Two of these a year form the outer side walls of a six-wheeled rover's welded chassis, and each steadies the outer part of three wheel-bearing housings. Taking the middle axle's axis as datum, the housings' 41.95 mm barrels pass through at 0 and 287 mm either way, the deck's underside is 38.5 mm above, the end plates' inner faces are 336 mm either way, and nothing may reach more than 40 mm below. The deck's edge lies 231 mm from the rover's middle, with the tyres' flanks at 255 mm, and on rough ground a barrel pushes up with 1,250 N. The barrels must line up with holes in a second rail further in.

Three barrels must sit with little play in a wall that is welded along its top and ends. I use 4 mm 5052 sheet, laser cut and with its edges broken. The 42 mm holes are bored to H7 only after welding, in line with the inner rail's, because the weld heat would pull finished holes out of place.

The rail is 672 mm long, to butt between the end plates, and 66 mm high. That leaves 6.5 mm of metal under each hole and 17.5 mm above it. The thick side is the loaded one, since the wheel pushes its barrel up. Bearing pressure is 1,250 / (42 × 4) = 7.4 MPa.

With 4 mm of thickness, the deck's edge can end halfway across the rail, and the weld lies in the groove that remains.

The model, in build123d:

```python
"""Outer rail, lying flat: x runs along it, y up and z outward. The origin is the middle of its inner face, 5.5 mm above the middle axle's axis."""

from build123d import *

TYRE_D = 225
AXLE_PITCH = 287
AXLE_Z = TYRE_D / 2
CHASSIS_L = 680
CLEARANCE = 85
DECK_Z = 155
PLATE_T = 4
RAIL_L = CHASSIS_L - 2 * PLATE_T
RAIL_H = DECK_Z - PLATE_T - CLEARANCE
AXLES = (-AXLE_PITCH, 0, AXLE_PITCH)
RAIL_BORE = 42
STANDING = (Align.CENTER, Align.CENTER, Align.MIN)
RAIL_BORES = [(y, AXLE_Z - CLEARANCE - RAIL_H / 2) for y in AXLES]

with BuildPart() as rail:
    Box(RAIL_L, RAIL_H, PLATE_T, align=STANDING)
    with Locations(*RAIL_BORES):
        Hole(RAIL_BORE / 2)

result = rail.part
```
